Each end of a liquid chromatography column needs a piece that joins a 6.35 mm tube to a 1/16 in capillary. With the tube's end as datum and outward positive, a 0.79 mm filter disc in a 6.4 mm ring lies on the tube; a ferrule bears on a seat of 20° half angle, at 6.9 mm diameter at −6.0 mm; and a nut reaches from −15 to −1 mm, its 7/16-20 UNF thread from −10.2 to −1 mm. Outside is a standard 10-32 coned port, 40° included, with the capillary stopped 2 to 3.3 mm past its ferrule, within 25 mm of the datum. Pressure is 350 bar, also across a blocked disc that yields at about 90 MPa; the axial load is 4.7 kN at proof. Open volume may be 2 µL, solvents are aqueous methanol and acetonitrile, and no form tool exists for the port's cone. Spanners turn it; 10,000 a year.

Solvent and pressure call for 316, turned from 1/2 in hexagon bar. Socket, seat and outer thread are cut in one chucking so that tube and ferrule line up; the port is cut in a second.

The socket is 6.45 mm, 0.05 mm a side over the tube. Its floor has a cone only 2.2 mm across, which spreads the flow. The flat land round it backs the disc, whose stress stays at 1.24 x 35 x 1.1²/0.79² = 84 MPa. A 0.4 mm passage, 0.9 mm long, joins cone and port; together they hold 0.6 µL.

The port's cone is bored, from 2.6 to 1.85 mm, with a run-out below. The flat stop lies 2.6 mm past it, 11 mm from the face.

A 9.4 mm relief ends the outer thread. It is the thinnest section over the socket: 4700 N/36.7 mm² = 128 MPa. The hexagon is 10 mm long, from 3 to 13 mm.

The model, in CadQuery:

```python
"""End fitting."""

from math import cos, radians, tan
import cadquery as cq

CONE = 20  # half angle of the ferrule seat and of the port
TAPER = tan(radians(CONE))
HEX_CHAMFER = tan(radians(30))
FRIT_T = 0.79
FITTING_AF, FITTING_CORNERS = 12.7, 14.4
FITTING_MOUTH, HEX_FROM = -7.5, 3
THREAD_D = 11.11
THREAD_CHAMFER = 0.9
RELIEF_D, RELIEF_W = 9.4, 2.6
SOCKET_D, SEAT_D = 6.45, 8
SEAT_END = FITTING_MOUTH + (SEAT_D - SOCKET_D) / 2 / TAPER
SPREADER_D, SPREADER_ANGLE, PASSAGE_D = 2.2, 140, 0.4  # the flat land round the cone backs a blocked frit
SPREADER_TIP = FRIT_T + SPREADER_D / 2 / tan(radians(SPREADER_ANGLE / 2))
PORT_FACE = 13
PORT_D = 4.83
PORT_THREAD_L = 6.2
PORT_CORE_D, PORT_CORE_L, PORT_MOUTH_D = 4.05, 7.4, 5.4  # the room under the tap takes the cone's wide end
PORT_CONE_D, PILOT_D, PILOT_L = 2.6, 1.65, 2.3
RUNOUT_D = 1.85  # the bored cone ends in a short run-out, which clears a ferrule's tip
PORT_CONE_TOP = PORT_FACE - PORT_CORE_L
PORT_CONE_END = PORT_CONE_TOP - (PORT_CONE_D - RUNOUT_D) / 2 / TAPER
PILOT_TOP = PORT_CONE_TOP - (PORT_CONE_D - PILOT_D) / 2 / TAPER
PILOT_FLOOR = PILOT_TOP - PILOT_L


def half_section(*points):
    """A half section about Z, from (diameter, z) corners."""
    return cq.Workplane("XZ").polyline([(d / 2, z) for d, z in points]).close()


corner = (FITTING_CORNERS - FITTING_AF) / 2 * HEX_CHAMFER
fitting = half_section(
    (0, FITTING_MOUTH), (THREAD_D - 2 * THREAD_CHAMFER, FITTING_MOUTH),
    (THREAD_D, FITTING_MOUTH + THREAD_CHAMFER), (THREAD_D, HEX_FROM - RELIEF_W),
    (RELIEF_D, HEX_FROM - RELIEF_W), (RELIEF_D, HEX_FROM),
    (FITTING_AF, HEX_FROM), (FITTING_CORNERS, HEX_FROM + corner),
    (FITTING_CORNERS, PORT_FACE - corner), (FITTING_AF, PORT_FACE), (0, PORT_FACE),
).revolve(360, (0, 0, 0), (0, 1, 0))
hexagon = (
    cq.Workplane("XY")
    .polygon(6, FITTING_AF / cos(radians(30)))
    .extrude(PORT_FACE, both=True)
)
fitting = fitting.intersect(hexagon)

# Ferrule seat, tube socket, and the cone that spreads the flow over the frit
socket = half_section(
    (0, FITTING_MOUTH), (SEAT_D, FITTING_MOUTH), (SOCKET_D, SEAT_END), (SOCKET_D, FRIT_T),
    (SPREADER_D, FRIT_T), (0, SPREADER_TIP),
).revolve(360, (0, 0, 0), (0, 1, 0))

# Capillary stop, pilot, cone and thread of the 10-32 port
port = half_section(
    (0, PILOT_FLOOR), (PILOT_D, PILOT_FLOOR), (PILOT_D, PILOT_TOP),
    (RUNOUT_D, PILOT_TOP), (RUNOUT_D, PORT_CONE_END), (PORT_CONE_D, PORT_CONE_TOP),
    (PORT_CORE_D, PORT_CONE_TOP), (PORT_CORE_D, PORT_FACE - PORT_THREAD_L),
    (PORT_D, PORT_FACE - PORT_THREAD_L), (PORT_D, PORT_FACE - (PORT_MOUTH_D - PORT_D) / 2),
    (PORT_MOUTH_D, PORT_FACE), (0, PORT_FACE),
).revolve(360, (0, 0, 0), (0, 1, 0))

passage = cq.Workplane("XY").circle(PASSAGE_D / 2).extrude(PORT_FACE, both=True)

result = fitting.cut(socket).cut(port).cut(passage)
```
